Inside the spring balancer of a robot's shoulder, three nested coil springs push on this part, and it pulls the balancer's rod through up to 237 mm in every work cycle, with up to 23 kN. Measured forward from the outer spring's seat, the springs (205/247, 162/196 and 126/154 mm inside and outside) end at 0, 5 and 10 mm; the rod's M48 × 2 thread runs from 27 to 75 mm, and a fixed 25 mm guide shaft comes from behind, through the part and into the hollow rod. The can round it is 272 mm in bore, this part goes in through its 250 mm mouth, its rear wall is 17 mm behind that seat at the rim and 23 mm near the axis, the can is closed against dust, and 300 are needed a year.

The part has to seat and centre three springs, hold the rod and slide on the guide. It is a stepped disc with a long hub, so I cast it in ductile iron and turn it all over.

- The disc is 246 mm across and 13 mm thick behind the outer spring. It passes the can's mouth with 2 mm all round, and leaves 13 mm to the bore behind it, since the guide does the guiding.
- Steps of 203, 160 and 124 mm, each 5 mm high, fit inside the coils with 2 mm of play and keep them from rubbing on each other.
- The steps also thicken the disc toward the hub, where the load gathers. Taken as radial strips, it sees about 6,100 N mm per mm at the 72 mm hub; on 28 mm of thickness that is 47 MPa.
- The hub is threaded M48 × 2 over the rod's full 48 mm, with a 12 mm wall.
- Behind the thread, a 28 mm bore takes a plain bush 25 mm long for the guide.

CAD program (CadQuery, mm):

```python
"""Piston. z runs forward along the rod, and the outer spring's seat lies at z = -207."""

import math
import cadquery as cq

LEAD = 0.6  # lead-in chamfer
ROD_START = -180
ROD_THREAD = (48, 2, 48)
PISTON_D, PISTON_HUB, PISTON_T, PISTON_Z, SPRING_STEP = 246, 72, 13, (-226, -207), 5
GUIDE_D = 25
SPRINGS = {"Outer": (247, 21, 7.5), "Middle": (196, 17, 9.9), "Inner": (154, 14, 12.5)}


def steps(start, outside, inside):
    """The half section of a turned piece: (diameter, z where it ends) outside and inside, from z = start, with every edge chamfered."""

    def line(rows):
        ends = [start, *(z for _, z in rows)]
        return [(d / 2, z) for (d, _), a, b in zip(rows, ends, ends[1:]) for z in (a, b)]

    sharp = line(outside) + line(inside)[::-1]
    points = []
    for a, b, c in zip([sharp[-1], *sharp], sharp, [*sharp[1:], sharp[0]]):
        if (b[0] - a[0]) * (c[1] - b[1]) > (b[1] - a[1]) * (c[0] - b[0]):
            legs = [(p, math.dist(p, b)) for p in (a, c)]
            size = min([LEAD, *(0.45 * far for _, far in legs)])
            points += [(b[0] + (p[0] - b[0]) * size / far, b[1] + (p[1] - b[1]) * size / far) for p, far in legs]
        else:
            points.append(b)
    return points


BUSH = {16: (16, 18, 15), 25: (25, 28, 25), 50: (50, 55, 25)}
SPRING_BOSSES = [(outside - 2 * wire - 2, PISTON_Z[1] + k * SPRING_STEP) for k, (outside, wire, _) in enumerate(SPRINGS.values(), 1)]  # on the piston
PISTON_END = ROD_START + ROD_THREAD[2]

size, pitch, _ = ROD_THREAD  # M48 x 2
inside = [(BUSH[25][1], PISTON_Z[0] + BUSH[25][2]), (GUIDE_D + 1, ROD_START - 12), (size - pitch, ROD_START - 4), (size, PISTON_END)]
outside = [(PISTON_HUB, PISTON_Z[1] - PISTON_T), (PISTON_D, PISTON_Z[1]), *SPRING_BOSSES, (PISTON_HUB, PISTON_END)]
section = steps(PISTON_Z[0], outside, inside)

result = cq.Workplane("XZ").polyline(section).close().revolve(360, (0, 0, 0), (0, 1, 0))
```
